This plate closes the cable end of a pump controller, earths the screens of the two D-sub cables fixed to it and takes 80 N when the 44-way plug is pushed in; it is wiped with a damp cloth, and 1,000 are needed a year. From its centre, seen from outside, seats at z ±32.7 hold it in 1.6 mm gaps, inside a case 245.7 mm wide at the roof with 4 mm corner radii, and a board with connectors passes through it over x -90.5 to 86.5, z -23.3 to -7.2. At z 11.1 are a serial jack 16.5 x 12.7 mm (x -22.3), the domed tips of 3 mm lamps (x -34.8, -9.8, but z 10.8), and 15-way and 44-way D-subs (x 14.2, 66.4) with 4-40 posts 33.32 and 47.04 apart, 6.4 mm threads and 0.8 mm flanges behind the plate; an M5 earth screw sits at x 107, z -18.4.

Earthing rules out plastic, so this is 1.5 mm aluminium 5052, punched, brushed and anodised black. Anodising insulates, so the earth screw's seat and the D-sub flange areas are masked.

The sheet slides in the 1.6 mm gaps and leaves 6.4 - 1.5 - 0.8 = 4.1 mm of post thread for the connectors' nuts. The outline is 245 x 65.4 mm. Its corners are cut 3 mm, because square ones would foul the case's 4 mm radii.

One 180 x 17.5 mm slot passes the whole lower row, with 1.5 mm to spare at each end, so those connectors need no alignment to separate holes. The D-subs have D-shaped cut-outs. Lamps and posts share one hole size, 3.2 mm, and the earth hole is 5.3 mm.

The strips between the D cut-outs and their post holes are only 1.15 mm wide, less than the sheet's thickness, so the first punched panels need checking there for distortion.

CAD program (CadQuery, mm):

```python
"""Connector panel, lying flat with its outside up and its centre on the origin, so that y here is the brief's z.

SLOT_Z, EARTH_Z and UPPER_ROW are heights above the surface that the case stands on; less MID_Z, they count from the panel's centre.
"""

import math
import cadquery as cq

SHELL_H = 36
SEAM = 0.8
STANCE = 6
WALL = 3
PILLAR_H = 12
RIM_Z = STANCE + SHELL_H
MID_Z = RIM_Z + SEAM / 2
PANEL_W, PANEL_H, PANEL_T, PANEL_CORNER = 245, 65.4, 1.5, 3
SLOT_X, SLOT_Z, SLOT_W, SLOT_H = -2, 27.2, 180, 17.5  # its lower edge clears pegs and solder tails
SERIAL_X, SERIAL_W, SERIAL_H = -22.3, 18, 13.4
PANEL_HOLE, CUTOUT_GROW = 3.2, 1.75
EARTH_X, EARTH_Z, EARTH_HOLE = 107, 24, 5.3
BOARD_T = 1.6
SPACER_H = 23
DRIVER_Z = STANCE + WALL + PILLAR_H
DRIVER_TOP = DRIVER_Z + BOARD_T
LOGIC_Z = DRIVER_TOP + SPACER_H
LOGIC_TOP = LOGIC_Z + BOARD_T
SIZE_E, SIZE_A, SIZE_B = 24.99, 33.32, 47.04
AXIS_H = 6.3
NOSE_UNDER = 8.66
NOSE_H = 7.9
NOSE_R = 2.4
NOSE_ANGLE = 10
BOTTLE_X, INTERFACE_X = 14.2, 66.4
UPPER_ROW = LOGIC_TOP + AXIS_H
UPPER_POST_XS = [x + s * size / 2 for x, size in ((BOTTLE_X, SIZE_A), (INTERFACE_X, SIZE_B)) for s in (-1, 1)]
LAMP_XS = [SERIAL_X - SIZE_E / 2, SERIAL_X + SIZE_E / 2]


def d_outline(size, grow=0):
    """The D of a socket's nose, grown all round."""
    height = NOSE_H - 2 * NOSE_R
    top = (size - NOSE_UNDER) / 2 - NOSE_R
    bottom = top - height * math.tan(math.radians(NOSE_ANGLE))
    return (
        cq.Workplane("XY")
        .polyline([(-bottom, -height / 2), (bottom, -height / 2), (top, height / 2), (-top, height / 2)])
        .close()
        .offset2D(NOSE_R + grow, "arc")
    )


def make_end_panel():
    return (
        cq.Workplane("XY")
        .rect(PANEL_W, PANEL_H)
        .extrude(PANEL_T)
        .edges("|Z")
        .chamfer(PANEL_CORNER)
    )


cutouts = (
    cq.Workplane("XY", origin=(0, -MID_Z, 0))
    .moveTo(SLOT_X, SLOT_Z)
    .rect(SLOT_W, SLOT_H)
    .moveTo(SERIAL_X, UPPER_ROW)
    .rect(SERIAL_W, SERIAL_H)
    .pushPoints([(x, UPPER_ROW) for x in LAMP_XS + UPPER_POST_XS])
    .circle(PANEL_HOLE / 2)
    .moveTo(EARTH_X, EARTH_Z)
    .circle(EARTH_HOLE / 2)
    .extrude(PANEL_T)
)

panel = make_end_panel().cut(cutouts)
for x, size in ((BOTTLE_X, SIZE_A), (INTERFACE_X, SIZE_B)):
    nose = d_outline(size, CUTOUT_GROW).extrude(PANEL_T)
    panel = panel.cut(nose.translate((x, UPPER_ROW - MID_Z, 0)))

result = panel
```
